Two of these, one on each side, hold the drums of a small belt conveyor that carries 30 kg; that makes 400 a year. Positions run along the conveyor from its middle, heights from the drums' axis, depths outward from the inner face. The driven drum's bearing, 28 x 8 mm, sits at +206, and a pulley begins at depth 11 there; its toothed belt slopes down toward the middle and crosses this part's lower edge as far in as +130. The idler's fixed axle, 12 mm with flats 10 apart, sits at −206. It needs 12 mm of travel, an M6 jack screw at depth 14, and must not turn. Cross bars meet the inner face at ±105, each with M6 threads at heights ±10. A frame's top lies 25 below the axis and a tote guide 25 above, joined by M6 bolts at −85, 0 and +85, depth 10. Covers close both ends at ±231, located at depth 5: the driven end's by M4 screws at heights ±18, the idler end's by one 4 mm pin at +18. One part should fit either side.

Everything but the pin attaches at the axis's height or evenly above and below it, so I give the pin a second hole at −18 and make the part symmetrical about that line. Turned over, it fits the other side, and one program makes all 400.

It is 6061 flat bar, 20 x 50 x 462 mm, milled from both faces. The 20 mm give the long vertical bolts metal on both sides and sink the cross bars' screw heads 7 mm. From +120 to the driven end it is only 10 mm thick, which leaves 1 mm beside the pulley. The bearing's seat is 8.2 mm deep there, against a shoulder with a 22 mm opening.

The idler's slot is 10.2 mm wide, so the axle's flats slide but cannot turn, and 27 mm long, which gives the 12 mm of travel. A 6.6 mm hole from the front end leads the jack screw into it. The rear end has two M4 threads, the front end two 4.2 mm locating holes.

CAD program (build123d, mm):

```python
"""Side member."""

import math
from functools import cache
from build123d import *

PITCH = {3: 0.5, 4: 0.7, 5: 0.8, 6: 1.0, 8: 1.25}
TAP_DRILL = {3: 2.5, 4: 3.3, 5: 4.2, 6: 5.0, 8: 6.8}
CLEAR = {3: 3.4, 4: 4.5, 5: 5.5, 6: 6.6, 8: 9.0}
CAP_HEAD = {3: 5.5, 4: 7.0, 5: 8.5, 6: 10.0, 8: 13.0}  # ISO 4762
DRILL_POINT = 140
LEAD_IN = 0.5
DRUM_BEARING = (12, 28, 8)
END_PLAY = 0.2
DRUM_Y = 206
SIDE_X, SIDE = 162, (20, 462, 50)
SIDE_THIN, SIDE_THIN_Y, TAKE_UP = 10, 120, 12
SIDE_BOLT_X, SIDE_BOLT_Y = 172, (-85, 0, 85)
JACK_X = 176
CROSS_Y = 105
CROSS_HOLES = 20
RAIL_SCREW_X = 167
RAIL_END_SCREW = 18
RAIL_PIN, RAIL_PIN_HOLE = (4, 8), 4.2  # the pin that keeps the cover at the idler's end upright, and its hole
UP = (Align.CENTER, Align.CENTER, Align.MIN)
DOWN = (Align.CENTER, Align.CENTER, Align.MAX)


def turned(profile):
    """A solid about Z from its half section as (radius, z)."""
    with BuildPart() as solid:
        with BuildSketch(Plane.XZ):
            Polygon(*profile, align=None)
        revolve(axis=Axis.Z)
    return solid.part


def drill_depth(d, thread):
    return thread + 3 * PITCH[d]


def point_length(d):
    return d / 2 / math.tan(math.radians(DRILL_POINT / 2))


def tapped(d, thread):
    """Cuts a blind tapped hole, along -Z, at the current locations."""
    core, deep = TAP_DRILL[d], drill_depth(d, thread)
    add(turned([(0, 0), (0, -deep - point_length(core)), (core / 2, -deep), (core / 2, -thread), (d / 2, -thread), (d / 2, 0)]), mode=Mode.SUBTRACT)


def block(x, y, z, mode=Mode.ADD):
    """A box between the limits given for each axis."""
    with Locations((min(x), min(y), min(z))):
        Box(abs(x[1] - x[0]), abs(y[1] - y[0]), abs(z[1] - z[0]), align=Align.MIN, mode=mode)


def facing(point, way):
    """The place of a screw or hole whose Z points along the given way."""
    return Plane(origin=point, z_dir=way).location


SIDE_BORE, SIDE_SINK, SIDE_THREAD, AXLE_D, AXLE_FLATS = 22, 7, 9, DRUM_BEARING[0], 10
SIDE_SLOT = (AXLE_D + 3 + TAKE_UP, AXLE_FLATS + 0.2, -DRUM_Y)  # length, width, middle


@cache
def make_side_member():
    """Along X from the idler's end to the driven end, its inner face on z = 0; turned over it serves on the other side."""
    (t, l, h), r = SIDE, DRUM_BEARING[1] / 2
    with BuildPart() as side:
        Box(l, h, t, align=UP)
        block((SIDE_THIN_Y, l), (-h, h), (SIDE_THIN, t), Mode.SUBTRACT)  # room for the pulley and its belt
        with Locations((DRUM_Y, 0)):
            seat = DRUM_BEARING[2] + END_PLAY
            add(turned([(0, 0), (r + LEAD_IN, 0), (r, LEAD_IN), (r, seat), (SIDE_BORE / 2, seat), (SIDE_BORE / 2, t), (0, t)]), mode=Mode.SUBTRACT)
        with BuildSketch():
            with Locations((SIDE_SLOT[2], 0)):
                SlotOverall(*SIDE_SLOT[:2])
        extrude(amount=t, mode=Mode.SUBTRACT)
        with Locations((0, 0, t)):
            with GridLocations(2 * CROSS_Y, CROSS_HOLES, 2, 2):
                CounterBoreHole(CLEAR[6] / 2, CAP_HEAD[6] / 2 + 0.5, SIDE_SINK)
        with Locations(*[facing((y, 0, SIDE_BOLT_X - SIDE_X), (0, 1, 0)) for y in SIDE_BOLT_Y]):
            Hole(CLEAR[6] / 2, h)
        with Locations(facing((-l / 2, 0, JACK_X - SIDE_X), (-1, 0, 0))):
            Cylinder(CLEAR[6] / 2, l / 2 - DRUM_Y, align=DOWN, mode=Mode.SUBTRACT)
        with Locations(*[facing((l / 2, k * RAIL_END_SCREW, RAIL_SCREW_X - SIDE_X), (1, 0, 0)) for k in (1, -1)]):
            tapped(4, SIDE_THREAD)
        with Locations(*[facing((-l / 2, k * RAIL_END_SCREW, RAIL_SCREW_X - SIDE_X), (-1, 0, 0)) for k in (1, -1)]):
            Hole(RAIL_PIN_HOLE / 2, RAIL_PIN[1])
    return side.part


result = make_side_member()
```
